- Moves one back chest shell of a mannequin in and out. The left and right drives are mirror images, apart from a small shift of the gears.
- Datum: the middle of a tooth gap on the rack's pitch line, with the slide at zero; x outward along the travel, y away from the gear.
- Gear: 40 teeth, module 1, centre at (0.46, -20) on the left and (-0.46, -20) on the right. Travel: -6 to 28 mm.
- Ball carriage under the slide: 20 mm wide, centred at (32.5, 12), with four M3 threads 16 x 15 mm apart. It moves with the slide.
- A fixed column stands at (53.7, -22.8). A collar on it, 38 mm in diameter, can come level with the slide.
- The shell's mount is screwed on an end face at x = 136, 28 mm wide and centred on y = -27, by two M3 screws 18 mm apart.
- Load: 28 N inward at the mount.
- 60 a year.

Rack and bracket can be one flat piece, which saves a joint between gear and shell. It is 10 mm aluminium, laser cut, with the teeth cut afterwards.

A straight bar to the mount would run into the column. So the plate passes beside it, and only beyond x = 80 crosses over to the mount's line. With the slide fully in, about 7 mm stays free there, and nearly 3 mm beside the straight part.

The rack has 18 tooth gaps, from x = -38 to 16. The gear's pitch point runs from -28 to 6, and its teeth dip into the rack up to 9 mm to either side of that. So the gear needs about -37 to 15: less than one tooth is to spare at each end, and no gap should be left out.

The carriage screws have 3.4 mm holes, too loose to set the depth of mesh. Two reamed holes take 3 mm pins that lie against the carriage's far side and set it.

In the end face, M3 threads leave 3.5 mm above and below. Everything is symmetrical about the mid-plane, so the piece turned over serves the other side.

CAD program (FreeCAD, mm):

```python
"""Chest slide."""

import math
import FreeCAD as App
import Part
from FreeCAD import Vector

SHOE_W = 28
SHOE_SCREWS = (-9, 9)
CLEAR = {3: 3.4, 4: 4.5, 5: 5.5, 6: 6.6, 8: 9}
PITCH = {3: 0.5, 4: 0.7, 5: 0.8, 6: 1, 8: 1.25, 12: 1.75}
PIN_D = 3
PIN_HOLE = 2.97
SIZE_9_WIDE, SIZE_9_PATTERN = 20, (16, 15)  # a miniature rail's long carriage
PLATE, THICK = 6, 10  # the mount's plate; this slide, which carries a shell far from its carriage
MODULE = 1
BACKLASH = 0.12
TOOTH_PITCH = math.pi * MODULE
RAIL_V, SLIDE_EDGE = 12, 27  # from the rack's pitch line
SLIDE_DATUMS = [(u, RAIL_V + (SIZE_9_WIDE + PIN_D) / 2) for u in (-13, 0)]
PAIR_CARRIAGE_U = 32.5
PAIR_TAIL = -40
PAIR_TEETH = (-12, 5)
PAIR_TONGUE_L = 8
DOGLEG_U = 80


def grid(size, x=0, y=0):
    return [(x + i * size[0] / 2, y + j * size[1] / 2) for i in (-1, 1) for j in (-1, 1)]


def turned(*profile):
    """A solid of revolution about z, from its half section (r, z)."""
    points = [Vector(r, 0, z) for r, z in profile]
    face = Part.Face(Part.makePolygon(points + points[:1]))
    return face.revolve(Vector(0, 0, 0), Vector(0, 0, 1), 360)


def prism(points, thickness):
    """A straight prism, centred on z = 0."""
    points = [Vector(x, y, -thickness / 2) for x, y in points]
    return Part.Face(Part.makePolygon(points + points[:1])).extrude(Vector(0, 0, thickness))


def tapped(d, depth):
    """A blind tapped hole below z = 0, with the drill's run-out and point."""
    core, end = (d - PITCH[d]) / 2, depth + 3 * PITCH[d]
    return turned((0, 1), (d / 2, 1), (d / 2, -depth), (core, -depth), (core, -end), (0, -end - 0.6 * core))


def rack_gaps(first, last, thickness):
    """Gaps first to last of a rack whose pitch line is the x axis and whose teeth point to -y; gap 0 lies on x = 0."""
    half = lambda y: (TOOTH_PITCH / 2 + BACKLASH) / 2 - y * math.tan(math.radians(20))
    profile = [(side * half(y * MODULE), y * MODULE) for side, y in ((-1, -1.1), (1, -1.1), (1, 1.25), (-1, 1.25))]
    return [prism([(x + k * TOOTH_PITCH, y) for x, y in profile], thickness) for k in range(first, last + 1)]


def through(u, d, points, thickness):
    return [Part.makeCylinder(d / 2, thickness, Vector(u + x, y, -thickness / 2)) for x, y in points]


def carriage_holes(u, thickness):
    return [*through(u, CLEAR[3], grid(SIZE_9_PATTERN, 0, RAIL_V), thickness), *through(u, PIN_HOLE, SLIDE_DATUMS, thickness)]


v, tip = -27, 142 - PLATE
near, far = v + SHOE_W / 2, v - SHOE_W / 2
edge = [(PAIR_TAIL, -MODULE), (DOGLEG_U, -MODULE), (DOGLEG_U + 12, far), (tip, far), (tip, near), (tip - PAIR_TONGUE_L, near),
        (DOGLEG_U + 14, 18), (PAIR_CARRIAGE_U + 16, SLIDE_EDGE),
        (PAIR_CARRIAGE_U - 16, SLIDE_EDGE), (2, 8), (PAIR_TAIL + 4, 8), (PAIR_TAIL, 4)]
shoe = [tapped(3, 11).transformed(App.Placement(Vector(tip, v + each, 0), App.Rotation(Vector(0, 1, 0), 90)).toMatrix())
        for each in SHOE_SCREWS]

slide = prism(edge, THICK)
corners = [e for e in slide.Edges if abs(e.CenterOfMass.z) < 1e-3]  # the upright edges
slide = slide.makeFillet(1, corners)

for tool in [*carriage_holes(PAIR_CARRIAGE_U, THICK), *shoe, *rack_gaps(*PAIR_TEETH, 2 * THICK)]:
    slide = slide.cut(tool)

result = slide
Part.show(result)
```
